Please design the outer half of a toy robot's left gearbox, left as seen from in front. Datum: wheel axis at the robot's centre plane; (forward, up) and "out", mm. The inner half ends 39.5 out, with 1.5 walls round a chamber with corners (-9.5,-9.5) (-9.5,9.5) (11.5,9.5) (11.5,19) (32.5,19) (32.5,-9.5). Its 2.6 screws come through at (36.8,11) and (-9.1,10.9), each from a 4.3 recess 0.9 deep in the end face, and end 44.9 out.

Carry two 2 mm gear pins at 10.95 and 21.9 forward, ending 46.5 and 45.6 out; their gears end at 44.7 and 41.6. The axle's 5 mm bearing length runs 45.8 to 49.2 out, where the wheel hub starts. Keep the motor in: its face is 33.5 out at (21.9,10.95).

Both halves share two feet, 3 thick, on 4.2 spigots 1.2 high, 39.5 out, 43.7 forward and 16 behind, seats 2 below the axis; a 2.6 screw holds each from above. Keep loose leads off the 56 x 9.6 tyre, centred 54 out; room ends at 61. A rib 31.7 above the axis, 46.75 out, may press down with 50 N. 100,000 yearly.

Acetal lets the axle turn in the lid itself, without a bush. The bore is 5.15 mm and 2.9 mm long, in a boss that stops 0.3 mm short of the wheel hub.

The lid is a flat 1.5 mm shield, 46 to 47.5 mm out, with work on both faces. Inward stand the chamber walls, sockets for the two gear pins, screw bosses, and two posts that end 0.1 mm from the motor's face and keep it in its place. Outward stands a 1.4 mm guard, 2 mm clear of the tyre and open at the bottom. Everything opens along the axle, so one straight-opening mould makes it.

The shield's crest is flat for 14 mm under the rib. A 50 N press runs down the shield in its own plane, straight into the axle bearing, and relieves the feet. Each foot is half a hole, closed by the other half of the gearbox.

The model, in build123d:

```python
"""Left gear lid.

The origin is on the floor, at the robot's centre plane. x runs backward, y up, and out is -z; the wheel's axis is at x = -9.5, y = 28.
The lid is first built as the right-hand one, with out along +z, and mirrored at the end. Right and left are as seen from in front of the robot.
"""

import functools
import math
from build123d import *

DRAFT = 1.0
LEAST_DRAFT = 0.6
SIDES = (1, -1)  # behind and in front of the motor's shaft; the nose points along -x
CASE_PILOT = 2.05
CASE_CLEAR = 2.8
PIN_D, PIN_L = 2.0, 12.0
TRACK, TYRE_D, TYRE_W, AXLE_Y = 108.0, 56.0, 9.6, -9.5
AXLE_Z = TYRE_D / 2
HUB_BOSS = 8.0
AXLE_COLLAR_D = 5.0
HUB_FACE = (TRACK - TYRE_W) / 2
MODULE = 0.5
PINION_TEETH = 10
WHEEL_TEETH = 34
RUN_PLAY = 0.15
CENTRES = MODULE * (PINION_TEETH + WHEEL_TEETH) / 2 - RUN_PLAY / 3  # the play in the bores opens each mesh again
AT_AXLE, AT_SECOND, AT_FIRST = [(AXLE_Y - k * CENTRES, AXLE_Z) for k in range(3)]
AT_MOTOR = (AT_FIRST[0], AXLE_Z + CENTRES)
CASE_WALL = 1.5
CASE_SPLIT = 39.5
LID_FLOOR = 46.0
CASE_ROOM = [(0, 18.5, 9), (0, 37.5, 9), (-21, 37.5, 2.5), (-21, 47, 3), (-42, 47, 3), (-42, 18.5, 9)]
LID_SCREWS = [(-46.3, 39), (-0.4, 38.9)]
LID_TOP = LID_FLOOR + CASE_WALL
FEET, FOOT_Z, FOOT_T, FOOT_END = (6.5, -53.2), 26.0, 3.0, 3.8  # FEET: x of both screws, on the split of case and lid; FOOT_Z: height of the seats, along y
SPIGOT_D, SPIGOT_H = 4.2, 1.2  # the chassis's bosses enter the feet, and set the wheel's toe
FENDER_R, FENDER_T, FENDER_Z, FENDER_END = 31.4, 1.4, 22.5, 59.5  # keeps leads off the tyre, and grit off the board
CREST_L = 14.0
MOTOR_FACE = 33.5
FACE_W, PINION_W = 2.5, 3.5
FIRST_Z = 35.6
SECOND_Z = 38.7
FIRST_PIN_Z, SECOND_PIN_Z = 33.6, 34.5


def tan(degrees):
    return math.tan(math.radians(degrees))


def rect(x0, y0, x1, y1, r=0.0):
    (x0, x1), (y0, y1) = sorted((x0, x1)), sorted((y0, y1))
    return [(x0, y0, r), (x1, y0, r), (x1, y1, r), (x0, y1, r)]


def outline(points, z=0.0, inset=0.0):
    """A closed wire through (x, y) or (x, y, corner radius), anticlockwise, moved in by inset (one number, or one for each edge)."""
    count, corners = len(points), []
    insets = inset if isinstance(inset, list) else [inset] * count
    for k, point in enumerate(points):
        before, here, after = (Vector(*points[(k + j) % count][:2], z) for j in (-1, 0, 1))
        a, b = (here - before).normalized(), (after - here).normalized()
        turn = a.cross(b).Z
        here += (b * insets[k - 1] - a * insets[k]) / turn
        if len(point) < 3 or not point[2]:
            corners.append([here])
            continue
        r, half = max(point[2] - math.copysign(1, turn) * insets[k], 0.1), math.acos(a.dot(b)) / 2
        corners.append([here - a * r * math.tan(half), here + (b - a).normalized() * r * (1 / math.cos(half) - 1), here + b * r * math.tan(half)])
    edges = []
    for corner, following in zip(corners, corners[1:] + corners[:1]):
        edges += [Edge.make_three_point_arc(*corner)] if len(corner) == 3 else []
        edges.append(Edge.make_line(corner[-1], following[0]))
    return Wire(edges)


def prism(points, z0, z1, draft=0.0, inset=0.0):
    """The outline at z0, drawn to z1; it narrows on the way by the draft."""
    if not draft:
        return Solid.extrude(Face(outline(points, z0, inset)), (0, 0, z1 - z0))
    return Solid.make_loft([outline(points, z0, inset), outline(points, z1, inset + abs(z1 - z0) * tan(draft))], ruled=True)


def post(x, y, z0, z1, d, draft=0.0):
    """A round post or hole of diameter d at z0; it narrows toward z1 by the draft."""
    base, high = Plane((x, y, z0), z_dir=(0, 0, z1 - z0)), abs(z1 - z0)
    return Solid.make_cone(d / 2, d / 2 - high * tan(draft), high, base) if draft else Solid.make_cylinder(d / 2, high, base)


def pilot(x, y, z0, z1, d):
    """A cored hole for a thread-forming screw, which enters at z0; it measures d where the thread grips."""
    return post(x, y, z0, z1, d + 0.06, LEAST_DRAFT)


def foot(y, z, draft):
    """Half of the foot for the screw whose place along x is y, from the split to z."""
    way = math.copysign(1, y)
    root = max(p[0] * way for p in CASE_ROOM) - 1
    return prism(rect(way * root, FOOT_Z, y + way * FOOT_END, FOOT_Z + FOOT_T), CASE_SPLIT, z, draft)


def foot_holes():
    """Case and lid close each hole between them. The rear seat fits its spigot all round; the front one is a little long."""
    holes = []
    for y, slack in zip(FEET, (0, 0.3)):
        for d, top in ((CASE_CLEAR, FOOT_Z + FOOT_T + 1), (SPIGOT_D + 0.15, FOOT_Z + SPIGOT_H + 0.15)):
            slot = lambda: prism(rect(y - d / 2 - slack, CASE_SPLIT - d / 2, y + d / 2 + slack, CASE_SPLIT + d / 2, d / 2 - 0.1), 1 - FOOT_Z, -top)
            holes.append(Plane.XZ * (slot() if slack else post(y, CASE_SPLIT, 1 - FOOT_Z, -top, d)))
    return holes


@functools.cache
def make_gear_lid():
    """A flat shield beside the wheel; the gear chamber's walls stand on one face of it, the fender on the other."""
    mx, my = AT_MOTOR
    toe, bottom = FEET[1] - FOOT_END - 0.2, CASE_ROOM[0][1] - CASE_WALL - 0.4
    with BuildPart() as lid:
        add(post(*AT_AXLE, LID_FLOOR, LID_TOP, 2 * FENDER_R) & prism(rect(-60, bottom, 40, 70), LID_FLOOR, LID_TOP))
        add(prism(rect(AXLE_Y - CREST_L / 2, AXLE_Z, AXLE_Y + CREST_L / 2, AXLE_Z + FENDER_R + 0.05), LID_FLOOR, LID_TOP))
        add(prism([(toe, FOOT_Z - 0.2), (-40, FOOT_Z - 0.2), (-40, LID_SCREWS[0][1]), (LID_SCREWS[0][0] - 2, LID_SCREWS[0][1]), (toe, FOOT_Z + FOOT_T + 1)], LID_FLOOR, LID_TOP))  # gusset of the front foot
        add(prism(CASE_ROOM, CASE_SPLIT, LID_TOP, -LEAST_DRAFT, inset=-CASE_WALL - 0.1))
        add([post(x, y, CASE_SPLIT, LID_TOP, 6.4, -LEAST_DRAFT) for x, y in LID_SCREWS])
        add([foot(y, LID_FLOOR, -0.55) for y in FEET])
        add([prism(CASE_ROOM, CASE_SPLIT, LID_FLOOR, DRAFT, inset=-0.1), *foot_holes()], mode=Mode.SUBTRACT)
        fender = post(*AT_AXLE, LID_TOP, FENDER_END, 2 * FENDER_R, LEAST_DRAFT) - post(*AT_AXLE, LID_TOP, FENDER_END, 2 * (FENDER_R - FENDER_T), -LEAST_DRAFT)
        add(fender & prism(rect(-60, FENDER_Z, 40, 70), LID_TOP, FENDER_END, DRAFT))
        for x, y in LID_SCREWS:
            add(post(x, y, CASE_SPLIT, CASE_SPLIT - 0.8, 4.2))
            add(pilot(x, y, CASE_SPLIT - 0.8, LID_FLOOR, CASE_PILOT), mode=Mode.SUBTRACT)
        add([post(mx + s * 6.5, my + 3.5, MOTOR_FACE + 0.1, LID_FLOOR, 2.6, -LEAST_DRAFT) for s in SIDES])
        for at, z, pin in ((AT_FIRST, FIRST_Z, FIRST_PIN_Z), (AT_SECOND, SECOND_Z, SECOND_PIN_Z)):
            face = z + FACE_W + PINION_W + 0.2
            add([post(*at, face, LID_FLOOR, 4.4, -LEAST_DRAFT), post(*at, LID_TOP, LID_TOP + 0.4, 4.4)])
            add(post(*at, face, pin + PIN_L + 0.1, PIN_D + 0.05), mode=Mode.SUBTRACT)
        add(post(*AT_AXLE, LID_TOP, HUB_FACE - 0.3, HUB_BOSS + 0.2, 3))
        add(post(*AT_AXLE, LID_FLOOR, HUB_FACE, AXLE_COLLAR_D + RUN_PLAY), mode=Mode.SUBTRACT)
    return lid.part


with BuildPart() as lid:
    add(make_gear_lid())
    mirror(about=Plane.XY, mode=Mode.REPLACE)

result = lid.part
```
